This plate is the travelling base of a sheet loader's arm. Positions are x across and y forward from its middle. Below, it rests on six guide blocks, 100 mm wide, at x ±300 and y 0 and ±220, each with four M10 threads on 82 × 62 mm. The blocks at +300 set its direction. Above, it carries a 400 mm wide arm with M12 threads at x ±120 and ±160 and a 10 mm pin at x 0, all on y −60 and 225. A gearbox stands on it at x 192, y −370. Its pinion, 70 mm across, reaches down through the plate, and its mount takes four M10 screws on 164 × 110 mm. Beside the mount, a jack block takes two M5 screws at x 70, y −382 and −358, and an oiling pinion hangs on an M10 stud at x 192, y −280. Under the plate, a block that meets the end stops has four M12 threads at x −224, y ±25 and ±55. Three M18 × 1 sensors screw into the plate at x −372, y −190, −30 and 190. Cables rise at x 130, y −145, through at least 80 × 90 mm. Each front block may bear 22 kN. 30 are needed a year.

I use 25 mm S235 plate, 790 × 590 mm, with a tongue of 355 × 155 mm at the rear for the gearbox. The outline is plasma cut.

The blocks need two level seats. These are milled 6 mm deep in one set-up, while the plate is loose and flat, and leave 19 mm of steel. The blocks at +300 are pushed against a shoulder at x 250. The other seat's shoulder is at −248, which leaves 2 mm free, so the plate doesn't force the rails' spacing.

A front block loads a strip about 185 mm wide. At the arm's side, 100 mm from the block's middle, the stress is 22,000 × 100 / (185 × 25² / 6) = 114 N/mm².

The pinion passes through a 90 mm hole and the cables through a 90 × 100 mm window with 15 mm corners. The arm's pins enter 10.1 mm holes, so it can be lifted off again.

The part in FreeCAD (millimetres):

```python
"""Carriage plate. The underside is on z = 0. The two block seats are milled in the loose plate; the arm is bolted on."""

import math
import FreeCAD as App
import Part
from FreeCAD import Vector

NZ = Vector(0, 0, -1)
SIDES = (1, -1)
PITCH = {3: 0.5, 4: 0.7, 5: 0.8, 6: 1, 8: 1.25, 10: 1.5, 12: 1.75, 20: 2.5}
CORE = {3: 2.5, 4: 3.3, 5: 4.2, 6: 5, 8: 6.8, 10: 8.5, 12: 10.2, 20: 17.5}
CLEAR = {3: 3.4, 4: 4.5, 5: 5.5, 6: 6.6, 8: 9, 10: 11, 12: 13.5, 20: 22}


def row(count, pitch, middle=0):
    return [middle + (k - (count - 1) / 2) * pitch for k in range(count)]


def corners(dx, dy, x=0, y=0):
    return [(u, v) for u in row(2, dx, x) for v in row(2, dy, y)]


TOWER_W = 700
POST = 100
FRAME_X = (TOWER_W - POST) / 2
X_BLOCK = (48, 7.5, 100, 68, 18, 138, 106, 82, 62, 10, 18)
TEETH = 20
TOOTH_PITCH = 10
PINION_R = TEETH * TOOTH_PITCH / 2 / math.pi
X_RACK_X = 224
FELT_OFFSETS = (90, -130)
MOUNT_HOLES = corners(164, 110)
PINION_WAY = 90
JACK_X = -132
JACK_BLOCK = (20, 40, 15)
JACK_HOLES, JACK_THREAD = [(JACK_X + JACK_BLOCK[0] / 2, v) for v in row(2, 24)], 12
CARRIAGE_Y, CARRIAGE_W, CARRIAGE_L, CARRIAGE_T, CARRIAGE_SEAT = 2320, 790, 590, 25, 6
CARRIAGE_SHOULDERS = (250, -248)  # the blocks at x +300 are pushed against theirs
X_BLOCK_Y = row(3, 220, CARRIAGE_Y)
X_BLOCK_HOLES = [p for s in SIDES for y in X_BLOCK_Y for p in corners(*X_BLOCK[7:9], s * FRAME_X, y)]
X_DRIVE_X, X_DRIVE_Y, TONGUE_X, TONGUE_Y = X_RACK_X - PINION_R, 1950, 40, 1870
WINDOW_X, WINDOW_Y = 130, 2175  # cable way up into the arm
ARM_FOOT_Y = (2260, 2545)
ARM_FOOT_HOLES = row(2, 320) + row(2, 240)
ARM_SCREWS = [(x, y) for y in ARM_FOOT_Y for x in ARM_FOOT_HOLES]
DOWEL_SLIP = 10.1
X_BUFFER_X = -224
X_STRIKER_HOLES = row(2, 50) + row(2, 110)
SENSOR_D = 18
X_SENSOR_X, X_SENSOR_Y = -372, [CARRIAGE_Y + d for d in (-190, -30, 190)]  # sensors for the rear limit, the front limit and the zone where the arm is out over the stack of sheets


def round_corners(shape, radius):
    """The shape with its upright edges rounded."""
    return shape.makeFillet(radius, [e for e in shape.Edges if e.BoundBox.ZLength > 1])


def rounded_box(dx, dy, dz, radius, x, y):
    """A box on z = 0 with rounded corners and its middle at x, y."""
    return round_corners(Part.makeBox(dx, dy, dz, Vector(x - dx / 2, y - dy / 2, 0)), radius)


def holes(d, depth, points, z=0):
    """Cutters for holes sunk from height z."""
    return [Part.makeCylinder(d / 2, depth, Vector(x, y, z - depth)) for x, y in points]


def blind_hole(d, depth, core, drilled, point):
    """Cutters for a tapped or reamed blind hole with its core hole and drill point."""
    x, y, z = point
    tip = Part.makeCone(core / 2, 0, 0.3 * core, Vector(x, y, z - drilled), NZ)
    return holes(d, depth, [(x, y)], z) + holes(core, drilled, [(x, y)], z) + [tip]


def blind_thread(size, depth, point):
    return blind_hole(size, depth, CORE[size], depth + 3 * PITCH[size], point)


def plate(outline, thickness):
    points = [Vector(x, y, 0) for x, y in outline]
    return Part.Face(Part.makePolygon(points + points[:1])).extrude(Vector(0, 0, thickness))


w, back, tongue = CARRIAGE_W / 2, -CARRIAGE_L / 2, TONGUE_Y - CARRIAGE_Y
drive_y = X_DRIVE_Y - CARRIAGE_Y
base = plate([(-w, back), (TONGUE_X, back), (TONGUE_X, tongue), (w, tongue), (w, -back), (-w, -back)], CARRIAGE_T)
base = round_corners(base, 10)
base = base.cut(rounded_box(90, 100, CARRIAGE_T, 15, WINDOW_X, WINDOW_Y - CARRIAGE_Y))
base = base.cut(Part.makeCylinder(PINION_WAY / 2, CARRIAGE_T, Vector(X_DRIVE_X, drive_y, 0)))
for x in CARRIAGE_SHOULDERS:
    base = base.cut(rounded_box(300, CARRIAGE_L + 80, CARRIAGE_SEAT, 40, x + math.copysign(150, x), 0))

cutters = holes(CLEAR[10], CARRIAGE_T, [(x, y - CARRIAGE_Y) for x, y in X_BLOCK_HOLES], CARRIAGE_T)
cutters += holes(10, CARRIAGE_T, [(X_DRIVE_X + u, drive_y + v) for u, v in MOUNT_HOLES + [(0, FELT_OFFSETS[0])]], CARRIAGE_T)
cutters += holes(SENSOR_D, CARRIAGE_T, [(X_SENSOR_X, y - CARRIAGE_Y) for y in X_SENSOR_Y], CARRIAGE_T)
cutters += holes(CLEAR[12], CARRIAGE_T, [(x, y - CARRIAGE_Y) for x, y in ARM_SCREWS] + [(X_BUFFER_X, y) for y in X_STRIKER_HOLES], CARRIAGE_T)
cutters += holes(DOWEL_SLIP, CARRIAGE_T, [(0, y - CARRIAGE_Y) for y in ARM_FOOT_Y], CARRIAGE_T)
for u, v in JACK_HOLES:
    cutters += blind_thread(5, JACK_THREAD, (X_DRIVE_X + u, drive_y + v, CARRIAGE_T))
base = base.cut(cutters)

result = base.removeSplitter()
Part.show(result)
```
